Four 29.3 mm tubes stand in a centrifuge insert, and this piece guides them above their seats. Datum: middle of its underside, z up.

- Tubes at x ±18.25, y ±26.25 mm, dropping in freely.
- Rests on two walls, x ±36 to ±41, 94.5 mm long, and on 5.5 mm bosses at x ±36, y ±7.5.
- Each wall carries a dovetail 12.5 mm high, 41.6 mm wide at x 36 and 38 mm at x 41, with a handle above. The piece slides down over both and keeps the walls from spreading.
- Each wall has a V-groove at y 0, 8.3 mm wide and 0.8 mm deep, from z -2.5 to 0.8, to hold the piece on. It must pull off by hand.
- Bears its own weight at 3,200 x g; under 60 g.
- Fits a bucket 84 x 106 mm inside, corners 10 mm.
- Shows the tube size from afar and marks the first place.
- Washed with bleach and ethanol, autoclaved at 121 °C. Make 3,000 a year.

Its own weight is the main load: 0.46 N x 3,200 = 1.5 kN over a 72 mm span between the walls. A 2.5 mm deck with 3.5 mm ribs below, 13 mm deep in all, carries this at 47 g. I estimate 18 MPa at worst, still to be tested, so the polypropylene has 30% glass.

Injection moulding forms the ribs, bores and notches in a two-plate mould and gives the blue colour that tells the tube size. The bores measure 30.3 mm below and widen upward, so a tube has at least 0.5 mm of play a side.

The notches follow the dovetails with 0.2 mm of play. At the back of each hangs an arm 1.1 mm thick and about 10.5 mm long, freed by a slit on either side. Its bead bends it 0.7 mm on the way down, about 1% strain, then sits in the groove. The bead's 45 degree back lets it go again by hand.

A 1 mm pad marks the first place.

The part in build123d (millimetres):

```python
"""Top plate. Origin: the middle of the underside."""

from math import radians, tan
from build123d import *

DRAFT, BORE_DRAFT = 0.5, 0.7
PITCH_X, PITCH_Y = 36.5, 52.5  # tube places
CELL_CORNER, CELL_ROOT = 1.2, 0.8  # radii in the cored undersides
TOP_W, TOP_L, TOP_T, TOP_CORNER = 82.5, 104.5, 13, 10
BORE_D, BORE_EDGE = 30.3, 0.5  # tube 50 hole, 30.2 to 31; it widens upward to a rounded mouth
PAD_W, PAD_L, PAD_H, PAD_Y = 5, 10.5, 1, 33  # raised pad beside the first tube place
NOTCH_PLAY = 0.2  # at the back and at each flank of a dovetail
DECK, RIM, END_RIM, SLEEVE, TOP_RIB = 2.5, 3, 4.5, 1.6, 3.5  # cored and ribbed from below
ARM_W, ARM_T, ARM_ROOM = 7.5, 1.1, 6  # a detent arm hangs from the deck at the back of each notch
SLIT_W, SLIT_L, SLIT_ROOT, SHUT_OFF = 1.4, 4, 0.5, 3  # a slit on either side frees the arm, and leans where steel shuts on steel
BEAD, BEAD_LAND, BEAD_LEAD = 0.9, 0.3, 2.5  # its bead leads in from below, and its back of 45 degrees lets go at a pull of about 25 N
WALL_X = 36  # from the middle to the inner face
WALL_T = 5
TONGUE_W = 38
DOVETAIL_ANGLE = 20
BOSS_PITCH = 15
NOTCH_X = WALL_X - NOTCH_PLAY
TUBES = GridLocations(PITCH_X, PITCH_Y, 2, 2)
ON_END = (Align.CENTER, Align.CENTER, Align.MIN)


def dovetail(back, front, play=0):
    """Section of the dovetail between two distances outward from the wall's inner face."""
    root, tip = (TONGUE_W / 2 + play + (WALL_T - x) * tan(radians(DOVETAIL_ANGLE)) for x in (back, front))
    return [(back, -root), (front, -tip), (front, tip), (back, root)]


def top_outline():
    """The top plate's outline at its underside, with a dovetail notch in each long edge."""
    with BuildSketch() as outline:
        RectangleRounded(TOP_W, TOP_L, TOP_CORNER)
        with PolarLocations(WALL_X, 2):
            Polygon(*dovetail(-NOTCH_PLAY, TOP_W / 2 - WALL_X, NOTCH_PLAY), align=None, mode=Mode.SUBTRACT)
    return outline.sketch


def top_blank():
    """The top plate before it is cored."""
    with BuildPart() as blank:
        extrude(top_outline(), TOP_T)
        draft(blank.faces().filter_by(Axis.Z, reverse=True), Plane.XY, DRAFT)
        with TUBES:
            Cone(BORE_D / 2, BORE_D / 2 + TOP_T * tan(radians(BORE_DRAFT)), TOP_T, align=ON_END, mode=Mode.SUBTRACT)
        fillet(blank.edges(Select.LAST).filter_by(GeomType.CIRCLE).group_by(Axis.Z)[-1], BORE_EDGE)
        with Locations(((TOP_W - PAD_W) / 2 - TOP_T * tan(radians(DRAFT)), PAD_Y, TOP_T)):
            Box(PAD_W, PAD_L, PAD_H, align=ON_END)
    return blank.part


def arm_slits():
    """The four slits beside the detent arms; they widen downward and reach out into the notches."""
    ceiling = Plane.XY.offset(TOP_T - DECK)
    with BuildPart() as slit:
        with BuildSketch(ceiling):
            Rectangle(SLIT_L, SLIT_W)
        extrude(amount=DECK - TOP_T - BEAD_LEAD)
        draft(slit.faces().filter_by(Axis.Z, reverse=True), ceiling, SHUT_OFF)
        fillet(slit.edges().group_by(Axis.Z)[-1].filter_by(Axis.X), SLIT_ROOT)
    with BuildPart() as slits:
        with GridLocations(2 * NOTCH_X - ARM_T, ARM_W + SLIT_W, 2, 2):
            add(slit.part)
    return slits.part


# Open cells between the rim and a sleeve round each bore; the end rims span from wall to wall, two ribs from boss to boss
outline = top_outline()
with BuildPart() as cells:
    with BuildSketch():
        offset(outline, -RIM, kind=Kind.INTERSECTION)
        Rectangle(TOP_W, TOP_L - 2 * END_RIM, mode=Mode.INTERSECT)
        Rectangle(2 * (NOTCH_X - ARM_T), BOSS_PITCH)
        with GridLocations(0, BOSS_PITCH, 1, 2):
            Rectangle(TOP_W, TOP_RIB, mode=Mode.SUBTRACT)
        # A third rib between them forks round the detent arms
        Rectangle(2 * (NOTCH_X - ARM_ROOM), TOP_RIB, mode=Mode.SUBTRACT)
        with PolarLocations(NOTCH_X - ARM_ROOM, 2):
            Rectangle(TOP_RIB, BOSS_PITCH, mode=Mode.SUBTRACT)
        with TUBES:
            Circle(BORE_D / 2 + SLEEVE, mode=Mode.SUBTRACT)
        # Webs tie the sleeves to each other and to the ribs
        with GridLocations(0, PITCH_Y, 1, 2):
            Rectangle(PITCH_X, SLEEVE, mode=Mode.SUBTRACT)
        with GridLocations(PITCH_X, BOSS_PITCH + TOP_RIB, 2, 2):
            Rectangle(SLEEVE, SLEEVE, mode=Mode.SUBTRACT)
        offset(amount=-CELL_CORNER)  # in and out again rounds the corners
        offset(amount=CELL_CORNER)
    extrude(amount=TOP_T - DECK, taper=DRAFT)
    fillet(cells.edges().group_by(Axis.Z)[-1], CELL_ROOT)

with BuildPart() as bead:
    with BuildSketch(Plane.XZ.shift_origin((NOTCH_X, 0, 0))):
        Polygon((-ARM_T, 0), (-ARM_T, -BEAD_LEAD), (-ARM_T / 4, -BEAD_LEAD), (BEAD, -BEAD_LAND), (BEAD, 0), (-ARM_T / 2, BEAD + ARM_T / 2), align=None)
    extrude(amount=ARM_W / 2, both=True)

blank, slits = top_blank(), arm_slits()
with BuildPart() as plate:
    add(blank)
    add(cells.part, mode=Mode.SUBTRACT)
    with PolarLocations(0, 2):
        add(bead.part)
    add(slits, mode=Mode.SUBTRACT)

result = plate.part
```
